Behind the face opening of a toy-sized robot's helmet sits a dark visor, through which two blue lamps must glow; it also carries their circuit board. From a point on the midline, level with the helmet's lower edge and 1.6 ahead of its inner face, in mm, a line runs flat for 7 either side, then slants to 19.2 out at 13 behind; the helmet's inner face lies 1.6 inside that line and leans in 1 degree; its opening runs from 12.8 to 30.8 up, with a nose piece down to 25 in the middle and a solid jaw below, ribs stand 14.5 behind, the roof inside is 34.5 up at the sides, and a floor, whose front edge lies 3.6 inside that line, closes the helmet from below with its top 1.6 up. The board's front is 15.5 behind, with 2 mm screws on the midline 10 and 28 up, and the 5 mm lamps sit 7 either side, 20.5 up, reaching forward to 6.9 behind; 1,000 a year, in a head that gets knocked in falls.

It must pass light, hide the board and survive knocks, so I mould it in smoked polycarbonate, with a 1.6 mm wall that follows the helmet's inside at 0.2 mm.

It needs no screws of its own. It slides in from below until the helmet's floor closes behind it. A 1.2 mm ledge inside stands on that floor, and the visor's two ends stop against the helmet's ribs.

Two 4 mm posts reach back about 12 mm to the board, with cored holes for 2 mm tapping screws. They would show as shadows in the lit face, so they stand on the midline at 10 and 28 mm up, behind jaw and nose piece.

The visor runs on below the helmet's edge, where it shows again as a dark jaw. Upper and lower rims close in by 3 degrees toward the front, so that the mould's halves shut on a slope.

CAD program (CadQuery, mm):

```python
"""Visor. The smoked face, through which the eye lamps glow. It ends at the helmet's corners, and shows again as the jaw below the chin.
The brief's point on the midline lies at (0, -29.5, 97.5) here; y runs to the rear and z up."""

import math
import cadquery as cq

WALL, PLAY, INSIDE_ROUND = 1.6, 0.2, 0.8
FACE_Y, CHEEK_Y, SIDE_Y = -29.5, -16.5, 16
FACE_X = 7
CHEEK_X = 19.2
HEAD_X = 20.2
CHIN_Z = 97.5
FACE_LEAN, SIDE_LEAN = 1, 1.2  # degrees by which the walls lean in toward the crown
JAW_Z, VISOR_END, VISOR_CREST, VISOR_LEDGE = 94.3, -15.1, 131.8, (5.5, 1.2)  # the visor stands on the head's floor by a ledge
VISOR_TAPER = 0.8  # both rims close in toward the front by 3 degrees, on which the mould's halves shut
EYE_Z = 118
EYE_BOARD_Y = -14
EYE_BOARD_Z = 116.5
EYE_POSTS = (-9, 9)
BOSS = 4
EYE_PILOT = 1.7
DRAFT = 1


def upright(a, b, lean):
    """A wall that stands on a line of the plan."""
    out = cq.Vector(b[1] - a[1], a[0] - b[0], 0).normalized()
    lean = math.radians(lean)
    return cq.Vector(*a, CHIN_Z), out * math.cos(lean) + cq.Vector(0, 0, math.sin(lean))


FRONT_FACETS = [upright((0, FACE_Y), (FACE_X, FACE_Y), FACE_LEAN), upright((FACE_X, FACE_Y), (CHEEK_X, CHEEK_Y), FACE_LEAN)]
SIDE_FACET = upright((CHEEK_X, CHEEK_Y), (HEAD_X, SIDE_Y), SIDE_LEAN)
FACE_FACETS = [*FRONT_FACETS, SIDE_FACET]
HEAD_BOX = (60, 80, 80)


def trim(block, facets, inset):
    """The block, trimmed on both sides by the facets, which are first moved inward by the inset."""
    for foot, normal in facets:
        outside = cq.Workplane(cq.Plane(foot, normal=normal)).workplane(offset=-inset).rect(200, 200).extrude(100)
        block = block.cut(outside).cut(outside.mirror("YZ"))
    return block


def post(z, d, length, draft=0.6 * DRAFT):
    """A round boss or cored hole of diameter d, which widens from the eye board toward the face by its draft (or narrows, if this is negative)."""
    tip = d / 2 + length * math.tan(math.radians(draft))
    return cq.Workplane(obj=cq.Solid.makeCone(d / 2, tip, length, cq.Vector(0, EYE_BOARD_Y, z), cq.Vector(0, -1, 0)))


NECK_FLOOR = (CHIN_Z, CHIN_Z + WALL)
EYE_POST = EYE_BOARD_Y - FACE_Y - 2 * WALL - PLAY

visor_room = cq.Workplane(origin=(0, FACE_Y - 5, EYE_Z)).box(
    HEAD_BOX[0], VISOR_END + 1 - (FACE_Y - 5), HEAD_BOX[2], centered=(True, False, True)
)
visor_room = (
    trim(visor_room, FRONT_FACETS, 2 * WALL + PLAY)
    .edges()
    .filter(lambda edge: edge.BoundingBox().zlen > HEAD_BOX[2] / 2 and abs(edge.Center().x) < 2 * FACE_X)
    .fillet(INSIDE_ROUND)
)

visor = (
    cq.Workplane("YZ")
    .polyline([
        (FACE_Y, JAW_Z + VISOR_TAPER),
        (VISOR_END, JAW_Z),
        (VISOR_END, VISOR_CREST),
        (FACE_Y, VISOR_CREST - VISOR_TAPER),
    ])
    .close()
    .extrude(HEAD_BOX[0] / 2, both=True)
)
visor = trim(visor, FACE_FACETS, WALL + PLAY).cut(visor_room)

# the ledge
ledge = cq.Workplane(origin=(0, FACE_Y - 5, NECK_FLOOR[1])).box(
    HEAD_BOX[0], VISOR_LEDGE[0] + 5, VISOR_LEDGE[1], centered=(True, False, False)
)
visor = visor.union(trim(ledge, FRONT_FACETS, 1.5 * WALL))

for z in EYE_POSTS:
    visor = visor.union(post(EYE_BOARD_Z + z, BOSS, EYE_POST + WALL / 4))
for z in EYE_POSTS:
    visor = visor.cut(post(EYE_BOARD_Z + z, EYE_PILOT, EYE_POST - WALL / 4, -0.6 * DRAFT))

result = visor
```
